Four arms carry the rotors of a passenger multicopter and meet in a hub between two flat plates. Design the piece that grips an arm's root and passes its load to one plate. Two of them close on each arm, one from above and one from below.

Datum: the arm's axis, midway along the grip. The arm ends in an aluminium sleeve of 82 mm outside diameter. The plates' inner faces lie 50 mm above and below the axis. M8 bolts pass through both plates at 75 mm each way along the arm and 49.5 mm to each side.

At full thrust an arm brings a bending moment of 1,750 N m in the vertical plane. The grip must not work loose under rotor vibration. It sits outdoors in dry weather. Eighty are needed a year.

Over the 150 mm between bolt rows, 1,750 N m becomes a couple of 11.7 kN. I put a 16 mm jaw at each row. On the sleeve's projected area that gives 11,700 / (82 x 16) = 9 MPa, which is gentle.

Two loose jaws could tip under the load, so 4 mm side walls join them into an open frame. The four walls round an arm, each 49.5 mm high, share the 11.7 kN at about 15 MPa in shear. Bending loads them harder. Each wall carries 2.9 kN across the 134 mm between the jaws, which hold it at both ends, so the moment there is 2.9 kN x 67 mm = 196 N m. On a section modulus of 4 x 49.5² / 6 = 1,630 mm³ that makes 120 MPa, half of the 240 MPa at which 6061-T6 yields. The middle is cut right through, because metal there would add mass and little strength.

Each piece stops 0.5 mm short of the arm's axis. The 1 mm gap lets the bolts pull the jaws onto the sleeve before the halves touch. The frame is milled from a 6061-T6 block. Both seats are cut in line from the split face in one setting, so the sleeve bears on both jaws.

The model, in CadQuery:

```python
"""Hub clamp. Two jaws and the walls between them, which hand an arm's 1750 N m on to the hub plates."""

import math
import cadquery as cq

CLEAR = {3: 3.4, 4: 4.5, 5: 5.5, 6: 6.6, 8: 8.5, 10: 10.5}  # clearance holes for screws

CLAMP_GAP = 0.5  # each clamp half stops this far short of the middle


def clamp_section(bore, width, height):
    """Half of a clamp for a tube that runs along x."""
    bore_y = math.sqrt((bore / 2) ** 2 - CLAMP_GAP**2)
    return (
        cq.Workplane("YZ")
        .moveTo(-width / 2, CLAMP_GAP)
        .lineTo(-bore_y, CLAMP_GAP)
        .threePointArc((0, bore / 2), (bore_y, CLAMP_GAP))
        .lineTo(width / 2, CLAMP_GAP)
        .lineTo(width / 2, height)
        .lineTo(-width / 2, height)
        .close()
    )


SLEEVE_D = 82
HUB_JAWS, HUB_CLAMP_W, HUB_CLAMP_H, HUB_JAW_T, HUB_WALL, HUB_BOLT_Y = (150, 300), 116, 50, 16, 4, 49.5
JAW_X = (HUB_JAWS[1] - HUB_JAWS[0]) / 2

pocket = (
    cq.Workplane("XY")
    .rect(2 * JAW_X - HUB_JAW_T, HUB_CLAMP_W - 2 * HUB_WALL)
    .extrude(HUB_CLAMP_H)
    .edges("|Z")
    .fillet(8.5)
)
bolts = (
    cq.Workplane("XY")
    .rarray(2 * JAW_X, 2 * HUB_BOLT_Y, 2, 2)
    .circle(CLEAR[8] / 2)
    .extrude(HUB_CLAMP_H)
)

clamp = (
    clamp_section(SLEEVE_D, HUB_CLAMP_W, HUB_CLAMP_H)
    .extrude(JAW_X + HUB_JAW_T / 2, both=True)
    .cut(pocket)
    .cut(bolts)
)

result = clamp
```
